- One of three wheels stacked closely on concentric tubes in a robot's elbow. This one turns the middle tube, which bends the wrist.
- Datum: the tube's rear end. Forward is positive, in millimetres.
- Tube: 35 mm outside, with a 10 × 6 × 18 key, sunk 3.7 into it, from 2 to 20. A spacer ring bears on the wheel at 20.
- Inner shaft: 20 mm, turning separately inside. Its ball bearing, 42 mm outside and 12 wide, must be carried by this wheel at −14 to −2.
- Pinion: module 2, 27 teeth, 92 mm between axes, teeth from −6 to 12.
- The next wheels' teeth end at −16 behind and begin at 22 in front.
- Torque 15.6 N m rated, 39 N m at peak, both ways, up to 1,500 rpm. Grease.
- Needed: 1,500 a year.

Centre distance and pinion give 92 − 27 = 65 teeth, 134 mm over the tips. The 16 mm face lies inside the pinion's 18. At peak the tooth force is 39 / 0.065 = 600 N, so the width is ample.

The bore does three jobs. Its front 20 mm is a press fit on the tube, 0.03 under 35 mm, with the keyway. Then comes a 2 mm lip of 31 mm bore: the tube's end meets it when the wheel is pressed on, which sets the position without measuring. Behind the lip, a 42 mm bore takes the inner shaft's bearing.

The keyway's top lies 20 mm from the axis, inside the bearing seat's 21, so it can be cut straight through without touching that seat. Hubs of 60 mm stand out at both sides of the teeth, forward to the spacer and back over the bearing. It is turned from 16MnCr5 bar, hobbed and case-hardened. Hardening can shift the bores by as much as the press fit's 0.03, so the press bore and the bearing seat are hard-turned to size afterwards.

The model, in CadQuery:

```python
"""J5 wheel. z = 0 is its front face, 20 in front of the tube's rear end; z runs rearward."""

from math import acos, cos, pi, radians, sin, tan
import cadquery as cq

GRIP = 0.03  # interference of a pressed hub
LEAD = 0.5  # lead-in chamfer
BACKLASH = 0.08  # off each gear's tooth

KEY_35 = (10, 6, 3.7, 18)
WRIST_MODULE, TEETH = 2, 65
LENGTH = 34
FACE = (9, 25)

hub = 60 / 2
tip = WRIST_MODULE * (TEETH + 2) / 2
seat = (35 - GRIP) / 2
shoulder = 31 / 2
recess = 42 / 2


def polar(radius, angle):
    return radius * cos(radians(angle)), radius * sin(radians(angle))


def keyway_top(key, bore):
    return round(bore / 2 + key[1] - key[2] + 0.2, 1)


def flank(module, teeth):
    """Radius and half angle along a 20 degree involute tooth, from root to tip."""
    r, involute = module * teeth / 2, lambda a: tan(a) - a
    base, half = r * cos(radians(20)), (pi * module / 2 - BACKLASH) / (2 * r) + involute(radians(20))
    return [(q, half - involute(acos(min(base / q, 1)))) for q in (r + module * k for k in (-1.25, -0.65, 0.15, 1.02))]


def tooth_gap(side, teeth, z0, z1):
    """The gap after the tooth on +x."""
    left = [(q * cos(a), q * sin(a)) for q, a in side]
    right = [(q * cos(2 * pi / teeth - a), q * sin(2 * pi / teeth - a)) for q, a in side]
    return (
        cq.Workplane("XY", origin=(0, 0, z0))
        .moveTo(*left[1])
        .threePointArc(left[2], left[3])
        .lineTo(*polar(side[-1][0] * 1.03, 180 / teeth))
        .lineTo(*right[3])
        .threePointArc(right[2], right[1])
        .lineTo(*right[0])
        .lineTo(*left[0])
        .close()
        .extrude(z1 - z0)
    )


# The (r, z) line of turned steps, each free edge chamfered
outside = [
    (hub - LEAD, 0), (hub, LEAD), (hub, FACE[0]),
    (tip - LEAD, FACE[0]), (tip, FACE[0] + LEAD), (tip, FACE[1] - LEAD), (tip - LEAD, FACE[1]),
    (hub, FACE[1]), (hub, LENGTH - LEAD), (hub - LEAD, LENGTH),
]
inside = [
    (seat + LEAD, 0), (seat, LEAD), (seat, 20),
    (shoulder + LEAD, 20), (shoulder, 20 + LEAD), (shoulder, 22 - LEAD), (shoulder + LEAD, 22),
    (recess, 22), (recess, LENGTH - LEAD), (recess + LEAD, LENGTH),
]
wheel = cq.Workplane("XZ").polyline(outside + inside[::-1]).close().revolve(360, (0, 0), (0, 1))

gap = tooth_gap(flank(WRIST_MODULE, TEETH), TEETH, FACE[0] - 0.5, FACE[1] + 0.5).val()
gaps = cq.Workplane("XY").polarArray(0, 0, 360, TEETH).eachpoint(lambda loc: gap.moved(loc))
wheel = wheel.cut(gaps)

keyway = cq.Workplane("XY", origin=(0, 0, -1)).box(
    keyway_top(KEY_35, 2 * seat), KEY_35[0], LENGTH + 2, centered=(False, True, False)
)
result = wheel.cut(keyway)
```
